- Closes the inlet side of a small suction fan in a floor robot and leads air into the impeller.
- Datum: the fan's axis; depth forward from the motor's face.
- Fan case: open rim at 15.7 mm; round chamber 54 mm in diameter with 1.7 mm walls, and two opposite outlet ducts reaching 40 mm to each side, between 5 and 27 mm off the axis.
- Screw points for 2.2 mm screws at radius 30.9 mm, at 130, 168, 310 and 348 degrees.
- Impeller: 50 mm across, 16,000 rpm. Its front ring has a 26 mm eye whose lip ends at 15.1 mm.
- A foam ring, 38 x 27 x 4 mm, is glued on the outside and squeezed against a wall about 20.4 mm from the datum; it pushes with roughly 11 N.
- With the dust bin out, a finger can reach the inlet.
- 60,000 a year.

Air that slips back round the impeller's eye is lost suction, so the inlet gets a short snout. It is 25 mm across and dips 1.2 mm into the 26 mm eye, which leaves 0.5 mm all round for run-out. Its 22.4 mm bore has a 1 mm chamfer at the mouth.

The rest is an ABS moulding, a plate 1.8 mm thick that follows the case with its two ducts and takes four screws. A rim 0.6 mm high and 53.7 mm across fits into the 54 mm chamber and centres the snout on the impeller.

A cross of 1.4 mm bars spans the inlet and leaves four openings that pass a disc of about 8.5 mm. It keeps an adult's finger off the blades; a child's is for the safety test to judge. The foam ring lies on a seat 0.3 mm high, at 17.8 mm, where the gap squeezes it by about a third.

The part in CadQuery (millimetres):

```python
"""Fan cover."""

import math
import cadquery as cq

THIN = 1.7
SMALL_CLEAR = 2.4
SMALL_BOSS = 5.2


def polar(radius, angle, origin=(0, 0)):
    return origin[0] + radius * math.cos(math.radians(angle)), origin[1] + radius * math.sin(math.radians(angle))


PORT_D = 26
SCROLL_R = 27
SCROLL_TOP = 15.7
DUCT_X = 40
FAN_LOBES = [polar(SCROLL_R + 3.9, a) for a in (130, 168, 310, 348)]
GASKET_SEAT = 0.3


def scroll_plan(plane, margin=0):
    """Two outlets, since floor and deck leave no room for one wide spiral."""
    radius = SCROLL_R + margin
    inner = 5 - margin
    x = math.sqrt(radius**2 - inner**2)
    return (
        plane.moveTo(0, radius)
        .lineTo(DUCT_X, radius)
        .lineTo(DUCT_X, inner)
        .lineTo(x, inner)
        .threePointArc(polar(radius, -45), (0, -radius))
        .lineTo(-DUCT_X, -radius)
        .lineTo(-DUCT_X, -inner)
        .lineTo(-x, -inner)
        .threePointArc(polar(radius, 135), (0, radius))
        .close()
    )


def make_fan_cover():
    base = cq.Workplane("XY", origin=(0, 0, SCROLL_TOP))
    top = cq.Workplane("XY", origin=(0, 0, SCROLL_TOP + 1.8))

    part = (
        scroll_plan(base, THIN).extrude(1.8)
        .union(base.pushPoints(FAN_LOBES).circle((SMALL_BOSS + 0.4) / 2).extrude(1.8))
        .union(base.circle(SCROLL_R - 0.15).circle(SCROLL_R - 1.25).extrude(-0.6))
        .union(base.circle((PORT_D - 1) / 2).extrude(-1.8))
        # the gasket's seat
        .union(base.circle((PORT_D + 13) / 2).circle((PORT_D + 0.4) / 2).extrude(1.8 + GASKET_SEAT))
    )
    part = part.copyWorkplane(top).cskHole(PORT_D - 3.6, PORT_D - 1.6, 90)

    # a finger guard, for when the bin is out
    guard = base.rect(PORT_D, 1.4).extrude(1.8).union(base.rect(1.4, PORT_D).extrude(1.8))
    part = part.union(guard)

    return part.copyWorkplane(top).pushPoints(FAN_LOBES).hole(SMALL_CLEAR)


result = make_fan_cover()
```
